Each leg of a powered suit swings in and out about an upright pin behind the hip, and this part holds that pin on the pelvis plate. Measured from the pin's axis, the plate's front face lies 17 mm behind, with two 6.6 mm holes 19 mm inboard, 14 mm above and below the pin's middle. The pin is 8 mm thick and holds 45 mm between head and clip. On it turns an eye of 11 mm radius, 28 mm wide and 30 mm over its bush flanges. The eye swings through 46° and has two flats, 12 mm from the axis, that should meet a stop at either end. At worst the leg puts 100 N m on the pin, about a line pointing outward from the hip. The suit works outdoors; twenty parts are needed a year.

A fork suits the load, because two cheeks turn the 100 N m into a pair of forces. Their middles are 37.7 mm apart, so each takes 2.7 kN. On an 8 mm pin in a 7.35 mm cheek that is 45 MPa, which 7075-T6 carries easily.

The part is milled from the solid and anodised. The gap is 30.3 mm, 0.3 mm more than the eye with its flanges, and its mouth opens by 1 mm a side so that the bushes enter without catching.

The fork's floor lies 12 mm from the pin. The eye's flats land on it at both ends of the swing, so no separate stop is needed.

Behind the floor is a 14 mm web, with two M6 threads 14 mm deep and 4 mm of metal on either side of each. The more loaded screw sees about 2.6 kN. The cheeks end 10 mm outside the axis, which leaves 6 mm beyond the pin hole.

The model, in CadQuery:

```python
"""Hip hinge. x forward, y along the pin, z outward."""

import math
import cadquery as cq

PITCH = {3: 0.5, 4: 0.7, 5: 0.8, 6: 1, 8: 1.25}
TAP_DRILL = {3: 2.5, 4: 3.3, 5: 4.2, 6: 5, 8: 6.8}
DRILL_POINT = 118
LEAD_IN = 0.5
HINGE_PIN_D = 8
FORK_GAP = 30.3
FORK_W = 45
FORK_LEAD = 1
KNUCKLE_FLOOR = 12
CHEEK_TOP = 10
HINGE_WEB, HINGE_BACK, HINGE_FRONT, HINGE_SCREW_Z = 14, 17, 14, 14


def tapped_hole(d, depth):
    """The cutter of a blind tapped hole, from the origin along x."""
    r, core = d / 2, TAP_DRILL[d] / 2
    deep = depth + 3 * PITCH[d]  # how far the drill's full diameter goes: past the thread
    tip = deep + core / math.tan(math.radians(DRILL_POINT / 2))
    return (
        cq.Workplane("XY")
        .polyline([(0, 0), (0, r), (depth, r), (depth, core), (deep, core), (tip, 0)])
        .close()
        .revolve(360, (0, 0, 0), (1, 0, 0))
    )


def fork_room(gap, floor, mouth):
    """The room between two cheeks, with a lead-in at its mouth: z from floor to mouth, y across."""
    half = [(gap / 2, floor), (gap / 2, mouth - FORK_LEAD), (gap / 2 + FORK_LEAD + 1, mouth + 1), (gap / 2 + FORK_LEAD + 1, mouth + 14)]
    return (
        cq.Workplane("YZ")
        .polyline(half + [(-y, z) for y, z in half[::-1]])
        .close()
        .extrude(2 * HINGE_BACK, both=True)
    )


HINGE_SCREW_DOWN = -KNUCKLE_FLOOR - HINGE_WEB / 2

hinge = (
    cq.Workplane("XY")
    .box(HINGE_BACK + HINGE_FRONT, FORK_W, KNUCKLE_FLOOR + HINGE_WEB + CHEEK_TOP, centered=(False, True, False))
    .translate((-HINGE_BACK, 0, -KNUCKLE_FLOOR - HINGE_WEB))
    .edges("|Z")
    .fillet(2)
    .cut(fork_room(FORK_GAP, -KNUCKLE_FLOOR, CHEEK_TOP))
    .cut(cq.Workplane("XZ").circle(HINGE_PIN_D / 2).extrude(FORK_W, both=True))
    .faces("<Y or >Y")
    .edges("%CIRCLE")
    .chamfer(LEAD_IN)
)

for y in (-HINGE_SCREW_Z, HINGE_SCREW_Z):
    hinge = hinge.cut(tapped_hole(6, 14).translate((-HINGE_BACK, y, HINGE_SCREW_DOWN)))

result = hinge
```
